A hand-set pivot screw is wanted for the folding spray boom of a drone. It is the hinge pin, and it also sets the hinge's friction.

Depths from the outer face of the near cheek:
- 0 to 5.2 mm: near cheek, with a 10 mm hole.
- 5.2 to 18.8 mm: slot. In it is the boom's end, 12 mm thick with a 6.1 mm bore, between two nylon washers 12 mm across. The washers sit 1 mm deep in the boom's end and stand 0.6 mm proud.
- 18.8 to 24 mm: far cheek, tapped M6.
- Beyond: an M6 locknut, at most 8 mm high, keeps the setting.

The screw must press the washers and boom against the far cheek, and must not squeeze the cheeks. Boom forces reach about 200 N. It is turned by fingers, in wet pesticide mist. Quantity: 800 a year.

Pressed against the far cheek, the stack of boom and washers ends 5.6 mm below the near cheek's outer face. The screw therefore needs a shoulder that reaches through that cheek. I make it 9.9 mm across and 6.6 mm long, so the head stays 1 mm clear and all the force goes into the washers.

Below the shoulder the 6 mm shank is plain for 11.6 mm. That carries it through the whole bore of the boom's end, so the boom turns on a smooth pin and not on thread crests. M6 thread follows to 27 mm: through the tapped cheek and 8.6 mm beyond it, enough for the locknut.

All of this is round about one axis, so it is turned from bar in one piece. 7075-T6 suits the thread, and anodising protects it from the spray. The head is 16 mm across and 7 mm high, room for two fingers, with a chamfered rim.

A smooth head would not be enough. Two wet fingers pressing with 30 N at a friction of 0.2 turn it with 2 x 0.2 x 30 N x 8 mm, about 0.1 N m. A new M6 locknut can drag with up to 3 N m, so it would turn the screw and spoil the setting. The rim therefore has a straight knurl of 1 mm pitch for the fingers, 50 grooves 0.4 mm deep, and the head's outer end a 5 mm hexagon socket, 4 mm deep, so that a key holds the screw while the nut is turned. Both are made in the same lathe, before anodising.

The model, in build123d:

```python
"""Boom knob. Its shoulder reaches through the near cheek and presses washers and boom against the far one; a nut locks the setting.

Z points outward, to the head. Its zero is the shoulder's end, 5.6 mm below the near cheek's outer face.
"""

from build123d import *

LEAD_IN = 0.5
KNOB = (16, 7)
KNOB_SHOULDER = (10, 6.6)
KNOB_SHANK = 27
KNURL = (50, 0.4)  # grooves, 1 mm apart round the rim, and their depth
KNOB_SOCKET = (5, 4)  # a key holds the screw against the locknut's drag


def half_section(corners):
    """The sketch of a turned piece: corners (radius, z) or (radius, z, chamfer)."""
    with BuildSketch(Plane.XZ) as sketch:
        Polygon(*[c[:2] for c in corners], align=None)
        for r, z, size in (c for c in corners if len(c) == 3):
            chamfer(sketch.vertices().sort_by_distance((r, z, 0))[0], size)
    return sketch.sketch


KNOB_SECTION = [(0, -KNOB_SHANK), (3, -KNOB_SHANK, 0.6), (3, 0), (KNOB_SHOULDER[0] / 2 - 0.05, 0), (KNOB_SHOULDER[0] / 2 - 0.05, KNOB_SHOULDER[1]),
                (KNOB[0] / 2, KNOB_SHOULDER[1], LEAD_IN), (KNOB[0] / 2, KNOB_SHOULDER[1] + KNOB[1], 1), (0, KNOB_SHOULDER[1] + KNOB[1])]

with BuildPart() as knob:
    revolve(half_section(KNOB_SECTION))
    head_end = Plane.XY.offset(KNOB_SHOULDER[1] + KNOB[1])
    with BuildSketch(head_end), PolarLocations(KNOB[0] / 2, KNURL[0], 180 / KNURL[0]):
        RegularPolygon(KNURL[1], 4)
    extrude(amount=-KNOB[1], mode=Mode.SUBTRACT)
    with BuildSketch(head_end):
        RegularPolygon(KNOB_SOCKET[0] / 2, 6, major_radius=False)
    extrude(amount=-KNOB_SOCKET[1], mode=Mode.SUBTRACT)

result = knob.part
```
